One of four series coils in a phase of a servo motor. Datum: the tooth's centreline and the middle of the stack.
- Sits on an insulated tooth 10.5 mm wide and 59 mm long over its end saddles, between radii 41 and 52.4 mm.
- The next coil shares each slot, whose centreline lies 15° from the tooth's. Wire can enter only through the slot's 3 mm mouth, from a needle.
- Peak flux through the tooth is 0.77 mWb at 66.7 Hz for each 1000 rpm. The coil must give 9 to 10 V there.
- Current: 6 A continuous, 18 A peak.
- Both ends come out at the rear. The start passes a slot 5.8 mm beside the centreline.
- 240,000 a year.

Voltage fixes the turns. One turn gives 4.44 × 66.7 × 0.00077 = 0.228 V, so 41 turns give 9.3 V.

The wire is 1 mm enamelled copper, bent round the tooth by the winding needle. It runs at 6/0.785 = 7.6 A/mm². About 6.2 m of it has 0.14 Ω, or 5 W at 6 A when cold.

The turns lie in five layers of 9, 9, 9, 9 and 5, at 1.1 mm pitch. Winding starts at the tooth's root, where the slot is widest, and the short last layer stays there too. That leaves a lane of about 3 mm between neighbouring coils for the needle.

Each turn steps across to the next at the front end, and each layer climbs at the rear. The start comes in below the upper layers, so no later turn has to cross it in the slot.

CAD program (FreeCAD, mm):

```python
"""Coil. Enamelled wire wound in layers round the tooth on the X axis, with both ends at the rear; its start comes in below the upper layers."""

from math import cos, radians, sin
import FreeCAD as App
import Part
from FreeCAD import Vector

LEAD_D = 2.2
SHEET = 0.5
SHEETS = 100
STACK = SHEET * SHEETS
TOOTH_W = 10
TOOTH_ROOT = 52.7
LINER_T = 0.25
SADDLE_H = 4.5
SADDLE_R = 2
INSULATOR_T = 2
WIRE, ENAMEL, WIRE_PITCH = 1, 0.04, 1.1  # IEC 60317-13 grade 2, class 200: 1.094 over the enamel at most
LAYER_TURNS = (9, 9, 9, 9, 5)  # four coils of 41 turns a phase: 1.1 ohm between lines, 65 V per 1000 rpm cold, 1.0 N m/A warm
ENTRY_R = 1.6
ENTRY_L = 1.5
TAIL_H = 5
COIL_INSIDE = (TOOTH_W + 2 * LINER_T, STACK + 2 * SADDLE_H)
COIL_START = (TOOTH_ROOT - LINER_T - WIRE_PITCH / 2, (COIL_INSIDE[0] + WIRE_PITCH) / 2)
GUARD_BACK = TOOTH_ROOT + INSULATOR_T
COIL_ENTRY = (GUARD_BACK + LEAD_D / 2, COIL_START[1] + ENTRY_R + ENTRY_L, COIL_INSIDE[1] / 2 - SADDLE_R + ENTRY_R)


def coil_sides():
    """Where the wire passes through the two slots, in winding order. Each turn crosses to the next at the front; each layer climbs at the rear."""
    x, y = COIL_START
    sides = []
    for layer, turns in enumerate(LAYER_TURNS):
        step, out = -WIRE_PITCH * (-1) ** layer, y + layer * WIRE_PITCH
        for _ in range(turns):
            sides += [(x, out), (x + step, -out)]
            x += step
    return sides


def end_turn_radius(side):
    return abs(side[1]) - COIL_INSIDE[0] / 2 + SADDLE_R


def wire_corner(start, heading, toward, radius, drift):
    """A quarter turn of the wire, which moves sideways by drift on its way."""
    points = [start + (heading * sin(radians(a)) + toward * (1 - cos(radians(a)))) * radius + drift * (a / 90) for a in range(0, 91, 10)]
    if drift.Length < 0.01:
        return Part.Arc(points[0], points[4], points[-1]).toShape()
    curve = Part.BSplineCurve()
    curve.interpolate(Points=points, InitialTangent=heading, FinalTangent=toward)
    return curve.toShape()


straight, top, sides = COIL_INSIDE[1] / 2 - SADDLE_R, STACK / 2 + TAIL_H, coil_sides()
start, still = Vector(*COIL_ENTRY), Vector()
corners = [wire_corner(start - Vector(0, ENTRY_L, 0), Vector(0, -1, 0), Vector(-1, 0, 0), ENTRY_R, still),
           wire_corner(Vector(COIL_START[0] + ENTRY_R, COIL_START[1], start.z), Vector(-1, 0, 0), Vector(0, 0, -1), ENTRY_R, still)]
for k, (a, b) in enumerate(zip(sides, sides[1:])):
    way, r = Vector(0, 0, 1 if k % 2 else -1), end_turn_radius(b)
    a, b = Vector(*a, 0) + way * straight, Vector(*b, 0) + way * straight
    across, middle = Vector(0, 1 if b.y > a.y else -1, 0), Vector((b.x - a.x) / 2, 0, 0)
    corners += [wire_corner(a, way, across, r, middle), wire_corner(b - middle + (way - across) * r, across, way * -1, r, middle)]
ends = [start, *[corner.valueAt(p) for corner in corners for p in corner.ParameterRange], Vector(*sides[-1], top)]
runs = [Part.makeLine(a, b) for a, b in zip(ends[::2], ends[1::2])]
path = Part.Wire([runs[0], *[edge for pair in zip(corners, runs[1:]) for edge in pair]])
profile = Part.Wire([Part.Circle(start, Vector(0, -1, 0), WIRE / 2 + ENAMEL).toShape()])

result = path.makePipeShell([profile], True, False)
Part.show(result)
```
